When a child pushes this toy along, its self-locking gears cannot turn, so the wheel must slip on its axle. This part joins the two. Datum: the axle's shoulder; outward is positive.

- Axle: 2 mm up to the shoulder, 2.5 mm beyond. The part is pressed on against the shoulder.
- The wheel hub turns loose beyond it. Its flat face at +0.05 mm has twelve radial notches at 3.6 mm radius, 0.35 mm deep, with 40-degree flanks and a 0.28 mm floor.
- The hub's rim leaves a room of 4.5 mm radius.
- The gearbox wall ends at −2.6 mm. This part's inner end runs against it as the axle's thrust face.
- It must carry the motor's 2.5 N mm without slipping and let go between 8 and 20 N mm, both ways, thousands of times.
- 400,000 a year.

The slip needs a spring, and the space is a disc 9 mm across. A separate steel spring would be one more tiny part, so the spring is moulded in: three curved arms of acetal, which stands repeated bending.

Each arm is 1.2 mm wide and 0.8 mm thick and follows the 3.6 mm circle from its own spoke. Near its end a nose 0.38 mm high, with 40-degree flanks on both sides, sits in a notch. Three noses at 120 degrees always meet three of the twelve notches together and push evenly.

A forced wheel lifts the noses by about 0.3 mm. Over 3.9 mm of free arm that strains the root by 1.5 × 0.8 × 0.3 / 3.9² = 2.4 %, which acetal bears. I estimate slip at 13 N mm; that has to be tested.

The boss is 3.6 mm across and 2.45 mm long, with a 1.98 mm bore for the press fit. Its end is the thrust face.

The model, in OpenSCAD:

```openscad
// Slip clutch. z = 0 is the face that meets the axle's step; the boss's other end is the axle's outer thrust face.

$fn = 96;
eps = 0.01;

GAP = 0.1;  // between mouldings that lie in each other
JOURNAL_D = 2;
HUB_SEAT_X = 18.3;
AXLE_GRIP = 0.02;
FLOAT = 0.1;
CLUTCH_ARMS = 3;
CLUTCH_R = 3.6;
CLUTCH_ARM = [1.2, 0.8];
CLUTCH_SPOKE = 1.4;
CLUTCH_BOSS_D = 3.6;
// the angles count from the spoke
NOSE_AT = 74;
ARM_END = 87;
NOSE_TIP = 0.25;
NOSE_H = 0.38;
NOSE_FLANK = 40;
ROOM_X = [5.6, 13.6];
END_WALL = 2;
CLUTCH_X = ROOM_X[1] + END_WALL + 1.5 * GAP + FLOAT;

wide = CLUTCH_ARM[0];
thick = CLUTCH_ARM[1];
boss_length = HUB_SEAT_X - CLUTCH_X;
arm_fillet = 0.3;
bore_chamfer = 0.1;

// A clutch nose: a ridge along x on z = 0, at the radius of the clutch's arms.
module nose(tip, high, long) {
    foot = tip + 2 * high / tan(NOSE_FLANK);
    translate([CLUTCH_R - long / 2, 0, 0])
        rotate([90, 0, 90])
            linear_extrude(long)
                polygon([
                    [-foot / 2, -eps], [foot / 2, -eps], [foot / 2, 0],
                    [tip / 2, high], [-tip / 2, high], [-foot / 2, 0]
                ]);
}

module arm_profile() {
    reach = 2 * CLUTCH_R;
    intersection() {
        circle(CLUTCH_R + wide / 2);
        union() {
            translate([0, -CLUTCH_SPOKE / 2])
                square([CLUTCH_R + wide, CLUTCH_SPOKE]);
            difference() {
                polygon([
                    [0, 0], [reach, 0], [reach, reach],
                    [reach * cos(ARM_END), reach * sin(ARM_END)]
                ]);
                circle(CLUTCH_R - wide / 2);
            }
        }
    }
}

module arm() {
    // fillet in the corner between spoke and arm
    translate([0, 0, -thick])
        linear_extrude(thick)
            offset(r = -arm_fillet)
                offset(delta = arm_fillet)
                    arm_profile();
    rotate([0, 0, NOSE_AT])
        nose(NOSE_TIP, NOSE_H, wide - 2 * GAP);
}

// The axle's bore, chamfered at both ends.
module bore() {
    r = (JOURNAL_D - AXLE_GRIP) / 2;
    mouth = r + bore_chamfer + eps;
    rotate_extrude()
        polygon([
            [0, -boss_length - eps], [mouth, -boss_length - eps],
            [r, -boss_length + bore_chamfer], [r, -bore_chamfer],
            [mouth, eps], [0, eps]
        ]);
}

module clutch() {
    difference() {
        union() {
            translate([0, 0, -boss_length])
                cylinder(h = boss_length, r1 = CLUTCH_BOSS_D / 2 - 0.03, r2 = CLUTCH_BOSS_D / 2);
            for (i = [0 : CLUTCH_ARMS - 1])
                rotate([0, 0, i * 360 / CLUTCH_ARMS - NOSE_AT])
                    arm();
        }
        bore();
    }
}

clutch();
```
